Two flat cables feed the moving carriage of a laboratory autosampler and roll in a loop beneath their upper clamp. This part carries that clamp out behind the carriage.

Requirements, measured from the carriage's rear edge on its flat top:
- Fix to two M3 threads, 5.5 mm deep, at 4 and 11 mm in front of the edge, on one line.
- Carry a self-adhesive clamp, 10.4 mm front to back and 12 mm across, centred on the same line 27.5 mm behind the edge, on the upper side.
- A fixed shield stands 34 mm behind the edge and must never be touched.
- Cable force at the clamp: up to 5 N, up or down, reversing with every stroke.
- Cables brush past, so no sharp edges.
- One per machine, 150 machines a year.

The screws and the clamp lie on one line and at one level, so a flat strip is enough: laser-cut 1.5 mm DC01 with no bends.

It is 12 mm wide, the same as the clamp, and 47.7 mm long. It ends level with the clamp's rear edge, 32.7 mm behind the carriage, which leaves 1.3 mm to the shield.

Stiffness sets the thickness. Pulled up, the strip lifts off the carriage's edge and bends from the nearer screw, 31.5 mm from the clamp's middle. With 5 N it bends 5 x 31.5³ / (3 x 206,000 x 3.4) = 0.07 mm, too little to disturb the loop.

Two 3.4 mm holes stop it turning. The corners are rounded to 1.5 mm, and the piece is tumbled before powder coating so that no burr can cut a cable.

The model, in OpenSCAD:

```openscad
// Cable tab. x points forward, with the carriage's rear edge at x = -47; z = 0 is the carriage's top.

$fn = 96;
eps = 0.01;

clearance_m3 = 3.4;
ribbon_x = -74.5;
ribbon_clamp = [10.4, 12, 4.6];
tab_x = [ribbon_x - ribbon_clamp[0] / 2, -32];
tab_t = 1.5;
tab_r = 1.5;
tab_screw_x = [-43, -36];


module tab_outline() {
    offset(r = tab_r)
        offset(delta = -tab_r)
            translate([tab_x[0], -ribbon_clamp[1] / 2])
                square([tab_x[1] - tab_x[0], ribbon_clamp[1]]);
}


module tab() {
    difference() {
        linear_extrude(height = tab_t)
            tab_outline();
        for (x = tab_screw_x)
            translate([x, 0, -eps])
                cylinder(d = clearance_m3, h = tab_t + 2 * eps);
    }
}

tab();
```
